The robot shows its state by a glowing ring round the power key. Lamps on the circuit board shine upward round the key; your part brings their light to the surface. Heights are from the board's top, all on the key's axis.

- Key: 26 mm across, top at 19.3 mm. Its retaining flange is 28.2 mm across with its upper face at 13.1 mm. It moves down 0.25 mm and has no other stop against falling out.
- Cover plate: from 13.8 to 16.8 mm, with a 33.2 mm hole. Your part is fixed to it and comes off with it. Under a full deck load the plate may sink about 0.3 mm.
- Leave the first 2 mm above the board free for the lamps.
- The ring should be visible from the side, yet lower than the key.

3,000 a year, indoors.

The part is both a light guide and the key's keeper. Clear polycarbonate does both: it carries light and survives a hard thumb. It is moulded as one round piece that parts at its flange, with the gate on the flange's edge, where the plate hides it.

The tube starts 2.4 mm above the board and ends at 18.7 mm, 1.9 mm proud of the plate and 0.6 mm below the key. It is 33 mm across, which leaves 0.1 mm a side in the hole. A flange 37 mm across and 1.5 mm thick bears on the plate's underside and gives the glue its area.

Inside, the bore narrows from 27.6 mm at the top to 27.2 mm, at least 0.6 mm clear of the key. At 13.8 mm it steps out to 29.4 mm. That step holds the key's flange in and stands 0.7 mm above it, so a plate that sinks 0.3 mm still leaves the key free. The lower wall is 1.4 to 1.8 mm thick.

CAD program (FreeCAD, mm):

```python
"""Light ring. z = 0 is the floor that the robot stands on; the board's top, from which the brief measures, is at z = 66.7 (MAIN_TOP_Z)."""

import FreeCAD as App
import Part
from FreeCAD import Vector

BOARD_T = 1.6
FRAME_UNDER_Z = 80.5
SHIELD_Z = 63.6
SHIELD_T = 1
INSULATOR_T = 0.5
MAIN_Z = SHIELD_Z + SHIELD_T + INSULATOR_T
MAIN_TOP_Z = MAIN_Z + BOARD_T
POWER_BUTTON_D = 26
BUTTON_TOP_Z = 86
BUTTON_FLANGE = 1.1
BUTTON_PLAY = 0.6
RING_D = 33


def turned(profile):
    """A profile of (radius, z) corners revolved about z."""
    points = [Vector(r, 0, z) for r, z in profile]
    face = Part.Face(Part.makePolygon(points + points[:1]))
    return face.revolve(Vector(0, 0, 0), Vector(0, 0, 1), 360)


outer, inner, low, top = RING_D / 2, POWER_BUTTON_D / 2 + BUTTON_PLAY, MAIN_TOP_Z + 2.4, BUTTON_TOP_Z - 0.6
ring = turned([(inner + 0.2, top), (outer - 0.65, top), (outer - 0.05, top - 0.6), (outer, FRAME_UNDER_Z), (outer + 2, FRAME_UNDER_Z), (outer + 2, FRAME_UNDER_Z - 1.5), (outer, FRAME_UNDER_Z - 1.5),
               (outer - 0.2, low), (inner + BUTTON_FLANGE + 0.2, low), (inner + BUTTON_FLANGE, FRAME_UNDER_Z), (inner, FRAME_UNDER_Z)])

result = ring
Part.show(result)
```
